- Hangs a lift motor's pod under a drone's rear wing, on either side.
- Datum: centre of the strut's foot, on the pod's flat roof. The wing's fitting is level too, 123 mm higher and 55 mm further aft.
- Pod and fitting each have a plug that enters the strut by 32 mm, 36.8 x 11.8 mm in section, the long side fore and aft.
- Each plug has a 4.5 mm cross hole for an M4 bolt, 8 mm ahead of the strut's centreline. Measured along it, the holes are 17 mm from the foot and 21 mm from the top.
- A 6 mm power cable runs down inside, behind the bolts.
- Motor axis: 12 mm ahead of the foot. Peak thrust 94 N upward, torque 2.7 N m.
- Outdoors, in rain and salt air.
- Forty a year.

The strut needs a constant hollow section, a straight axis and two parallel end faces. Rectangular aluminium tube gives all three from stock. A 40 x 15 mm tube with 1.5 mm walls leaves 37 x 12 mm inside, so the plugs slide in with 0.1 mm a side for glue or fit.

The rise and the set-back give a rake of 24° and a length of 134.6 mm. Both ends are mitred at that angle to sit level. Two cross holes are drilled in a jig, and the tube is tumbled and anodised against salt.

The worst bending is at the top: 94 N x 67 mm = 6.3 N m. With the long side fore and aft the section has 1,467 mm³, so the stress is only 4 MPa. The width is there to let bolt and cable pass side by side. The piece weighs 57 g and is symmetrical, so left and right are the same.

CAD program (build123d, mm):

```python
"""Strut."""

import math
from functools import cache
from build123d import *

Y = Vector(0, 1, 0)
CUT = Mode.SUBTRACT


def cos(angle):
    return math.cos(math.radians(angle))


CLEAR = {2: 2.4, 2.2: 2.6, 3: 3.4, 4: 4.5, 5: 5.5}  # clearance holes
REAR_MOTOR_Z = 429
STRUT_Y = 515
CASE_SIZE = (170, 48, 20)
PLATE_T = 4
STRUT_SIZE = (40, 15)
STRUT_WALL = 1.5
STRUT_RAKE = 24
STRUT_FOOT_X = 1184
STRUT_TOP_Z = 576
STRUT_BOLT = (-8, 17)


def rod(at, along, d, length):
    return Solid.make_cylinder(d / 2, length, Plane(at, z_dir=along))


CASE_TOP_Z = REAR_MOTOR_Z + PLATE_T + CASE_SIZE[2]
STRUT_LENGTH = (STRUT_TOP_Z - CASE_TOP_Z) / cos(STRUT_RAKE)
STRUT = Pos(STRUT_FOOT_X, STRUT_Y, CASE_TOP_Z) * Rot(0, STRUT_RAKE, 0)


def strut_bores():
    return [STRUT * rod((STRUT_BOLT[0], -20, z), Y, CLEAR[4], 40) for z in STRUT_BOLTS_Z]


STRUT_BOLTS_Z = (STRUT_BOLT[1], STRUT_LENGTH - STRUT_BOLT[1] - 4)


@cache
def make_strut():
    """Rectangular tube along z, its ends mitred level."""
    with BuildPart() as part:
        with BuildSketch(Plane.XY.offset(-20)):
            Rectangle(*STRUT_SIZE)
            Rectangle(*(size - 2 * STRUT_WALL for size in STRUT_SIZE), mode=CUT)
        extrude(amount=STRUT_LENGTH + 40)
        for z, keep in ((0, Keep.TOP), (STRUT_LENGTH, Keep.BOTTOM)):
            split(bisect_by=Plane(Pos(0, 0, z) * Rot(0, -STRUT_RAKE, 0)), keep=keep)
        add([STRUT.inverse() * bore for bore in strut_bores()], mode=CUT)
    return part.part


result = make_strut()
```
